A battery tray hangs under a drone on four main posts, and each corner has a second, lighter hanger beside its post. That hanger reaches from the frame plate's underside to the tray's top, 165 mm. An M4 × 10 screw comes down through the 2 mm plate, and an M4 × 10 thumb screw comes up through 3.5 mm of tray and stiffener. If the main posts slacken, each hanger may have to carry 85 N. It hangs in rain and downwash, and 800 are wanted yearly.

Length is what matters here: a hanger that is off by a few tenths bends the tray when its screw is tightened. So both ends are faced on a lathe to 165 mm, from 8 mm 6061 bar.

The load hardly counts. Round the M4 thread the section is 38 mm², and 85 N gives under 3 MPa. The diameter comes from the thread, which keeps 2 mm of wall round it. Each end is tapped 10 mm deep; the screw above uses 8 mm of that and the thumb screw 6.5. The ends are alike, so it can't go in upside down. A 0.4 mm chamfer takes the edge off, and anodising protects it outdoors.

The model, in build123d:

```python
"""Tray stay."""

from build123d import *

LOW = (Align.CENTER, Align.CENTER, Align.MIN)
PITCH = {3: 0.5, 4: 0.7, 5: 0.8, 6: 1}
PLATE = 3
SHEET = 2
LOWER_Z = 494
DECK_Z = LOWER_Z + PLATE
FLOOR_Z = DECK_Z - SHEET
TAP_DEPTH = 10  # full thread in blind holes
TRAY_Z = 328
TRAY_TOP = TRAY_Z + SHEET
STAY_L = FLOOR_Z - TRAY_TOP
TRAY_STAY_D = 8


def drill(plane, spots, d, depth):
    """Holes of one size, going in against the plane's normal."""
    return [plane * Pos(*p) * Solid.make_cylinder(d / 2, depth, Plane(origin=(0, 0, 0), z_dir=(0, 0, -1))) for p in spots]


def tapped(plane, spots, d, depth=TAP_DEPTH):
    """Blind tapped holes: the thread, and the tap drill's run on past it."""
    return [a.fuse(b) for a, b in zip(drill(plane, spots, d, depth), drill(plane, spots, d - PITCH[d], depth + 3 * PITCH[d]))]


d = TRAY_STAY_D
length = STAY_L
thread = 4

holes = tapped(Plane.XY.offset(length), [(0, 0)], thread) + tapped(-Plane.XY, [(0, 0)], thread)
with BuildPart() as piece:
    Cylinder(d / 2, length, align=LOW)
    chamfer(piece.edges().filter_by(GeomType.CIRCLE), 0.4)
    add(holes, mode=Mode.SUBTRACT)

result = piece.part
```
